To free a transceiver module from its cage, a finger swings this handle 90°, then pulls on it. Origin on the hinge axis, at the module's centreline; the module lies on its top, so its underside, with the hinge, faces up; mm.
- Hinge: two pairs of posts on the body, x ±3.35 to ±4.95, slots 0.95 wide.
- Latch lever: between the posts; the handle must lift its underside by about 1 during the swing and hold it up.
- Body's nose: front face 2.9 ahead of the axis, where the shut handle rests; top face 8.75 below the axis.
- Finger grip: plastic, 9.4 long, centred 3.5 behind and 9.8 below the axis when shut; must neither turn nor slip off.
- Catch: the grip must spring about 0.4 to leave it, at 2 to 6 N.
- Open stop: a rib 3.6 wide just behind the axis, leaning back 10°.
- Pull when open: 12.5 N, straight out.
- Overall width at most 14.
- 500,000 a year.

A single bent wire can be hinge, crank, arms and catch spring together. Hard-drawn 301 stainless suits the spring duty, and a wire former makes it at this rate.

The pull sets the diameter. The arms stand 3.3 mm ahead of the axis and the grip 3.5 mm behind it, so each arm bends under 6.25 N × 6.8 mm = 42.5 N·mm. In 0.8 mm wire that is about 850 MPa, below the 1,200 or so at which it begins to set.

The middle of the axle is a crank with 1.3 mm of throw. It starts 10° above forward and ends 10° past its highest point, so the lever's load keeps it open.

Arms at x ±6.45 make the handle 13.7 mm wide. All bends have a 1.2 mm inside radius, one and a half wires. The two ends meet inside the grip with a 0.6 mm gap. Each is flattened to 1.57 × 0.32 mm, which keys the plastic against turning and slipping.

The model, in FreeCAD:

```python
"""Bail."""

from math import cos, radians, sin, tan

import FreeCAD as App
import Part
from FreeCAD import Vector

HEIGHT = 8.5
PLAY = 0.15
T = 0.15
DECK_Z = HEIGHT - T - PLAY
WIRE_D, WIRE_R, AXLE_Y, ARM_X, ARM_Y = 0.8, 1.6, 53, 6.45, 56.3
AXLE_Z = DECK_Z + WIRE_D / 2
THROW = 1.3
CRANK_REST = 10
CRANK_X = (1.85, 2.85)
GRIP_Y, GRIP_Z = 49.5, -1.2  # shut, the grip lies far back on the nose, where the LC plugs' latches are still low
JOINT_GAP = 0.6
FLAT_L, FLAT_W, FLAT_T, FLAT_RUN = 1.5, 1.96 * WIRE_D, 0.4 * WIRE_D, 1.2 * WIRE_D  # the wire's ends are flattened to key the grip


def bail_corners():
    """The corners of the wire's middle line about its axle, from one end in the grip round to the other."""
    crank = THROW * cos(radians(CRANK_REST)), THROW * sin(radians(CRANK_REST))
    ahead, back, down = ARM_Y - AXLE_Y, GRIP_Y - AXLE_Y, GRIP_Z - AXLE_Z
    half = [(JOINT_GAP / 2, back, down), (ARM_X, back, down), (ARM_X, ahead, down), (ARM_X, ahead, 0), (ARM_X, 0, 0), (CRANK_X[1], 0, 0), (CRANK_X[0], *crank)]
    return half + [(-x, y, z) for x, y, z in reversed(half)]


def rounded_path(points, radius):
    """A wire through the points, with an arc at each corner."""
    edges = []
    start = points[0]
    for before, corner, after in zip(points, points[1:], points[2:]):
        u = (before - corner).normalize()
        v = (after - corner).normalize()
        angle = u.getAngle(v) / 2
        a = corner + u * (radius / tan(angle))
        b = corner + v * (radius / tan(angle))
        mid = corner + (u + v).normalize() * (radius / sin(angle) - radius)
        edges.append(Part.LineSegment(start, a).toShape())
        edges.append(Part.Arc(a, mid, b).toShape())
        start = b
    edges.append(Part.LineSegment(start, points[-1]).toShape())
    return Part.Wire(edges)


end, *corners = bail_corners()
neck = (end[0] + FLAT_L + FLAT_RUN, *end[1:])
across = App.Rotation(Vector(1, 1, 1), 120)  # turns a profile drawn in XY into the YZ plane

# flattened end, leg along the nose's top, arm, axle and crank; one half, mirrored below
r = FLAT_T / 2
x = FLAT_W / 2 - r
slot = Part.Wire([
    Part.LineSegment(Vector(-x, r, 0), Vector(x, r, 0)).toShape(),
    Part.Arc(Vector(x, r, 0), Vector(x + r, 0, 0), Vector(x, -r, 0)).toShape(),
    Part.LineSegment(Vector(x, -r, 0), Vector(-x, -r, 0)).toShape(),
    Part.Arc(Vector(-x, -r, 0), Vector(-x - r, 0, 0), Vector(-x, r, 0)).toShape(),
])
slot.Placement = App.Placement(Vector(*end), across)
flat = Part.Face(slot).extrude(Vector(FLAT_L, 0, 0))

section = Part.Wire([Part.makeCircle(WIRE_D / 2)])
section.Placement = App.Placement(Vector(*neck), across)
flat_end = max(flat.Faces, key=lambda face: face.CenterOfMass.x)
taper = Part.makeLoft([flat_end.Wires[0], section], True)

middle = rounded_path([Vector(*p) for p in [neck, *corners[:6], (0, *corners[5][1:])]], WIRE_R)
wire = middle.makePipeShell([section], True, False)

half = flat.multiFuse([taper, wire])
result = half.fuse(half.mirror(Vector(0, 0, 0), Vector(1, 0, 0)))
Part.show(result)
```
